For the top of a rover's antenna mast we need a short extension tube. Measure down from its upper end.

Over the top slips the plastic sleeve of an antenna housing, 33 mm long and 20 mm across, with a 14.4 mm bore. One 2.9 mm tapping screw, 9.5 mm long and 16 mm down, goes through the sleeve and has to bite in your part. The mast below begins at 91 mm. It has a seat 14.2 mm across and 30 deep, in which your lower end is bonded. An antenna lead of 3 mm runs through the inside, 3 mm off the middle, on the side away from the screw.

Someone may pull on the housing with 150 N, 59 mm above your upper end, and nothing should stay bent. It stands in sun and rain. Two a year.

Both neighbours suit a 14 mm tube, 121 mm long: 91 in the open and 30 in the seat. What is left to choose is wall and metal.

The worst bending is where the tube enters the mast, 150 N x 150 mm = 22.5 N m. With a 2 mm wall the section modulus is 199 mm³ and the stress 113 MPa, far below what 7075-T6 stands. A 1 mm wall would also survive at 181 MPa, but the tapping screw would then have only 1 mm of metal to cut its thread in. The screw starts 10 mm from the middle and is 9.5 mm long, so its point stops 0.5 mm short of the middle. Beyond it the 10 mm bore leaves 5.5 mm for the 3 mm lead, which must be held to that side while the screw is driven.

It is sawn from drawn tube. The only other machining is a 2.3 mm pilot hole for the screw, through one wall. Left bare, 7075 would pit in the rain, so the drilled tube is anodised, 20 µm thick, and sealed. About half of the layer grows outward, which makes the tube 14.02 mm across; it still goes into the 14.2 mm seat and the 14.4 mm sleeve. Glue holds poorly on a sealed layer, so the lower 30 mm is lightly roughened with abrasive paper before it is bonded. The model gives the sizes before anodising.

The model, in OpenSCAD:

```openscad
// Mast tip, drawn before it is anodised, 0.02 thick. Its top is z = 0.

$fn = 96;

TAPPING_PILOT = 2.3;
MAST_WALL = 2;
MAST_TIP_D = 14;
MAST_STEP = 91;  // so far under its top the mast steps down to a thinner tube
MAST_LAP = 30;
MAST_SCREW_DOWN = 16;

module tip() {
    difference() {
        translate([0, 0, -MAST_STEP - MAST_LAP])
            linear_extrude(height = MAST_STEP + MAST_LAP)
                difference() {
                    circle(d = MAST_TIP_D);
                    circle(r = MAST_TIP_D / 2 - MAST_WALL);
                }
        translate([0, 0, -MAST_SCREW_DOWN])
            rotate([-90, 0, 0])
                cylinder(d = TAPPING_PILOT, h = MAST_TIP_D);
    }
}

tip();
```
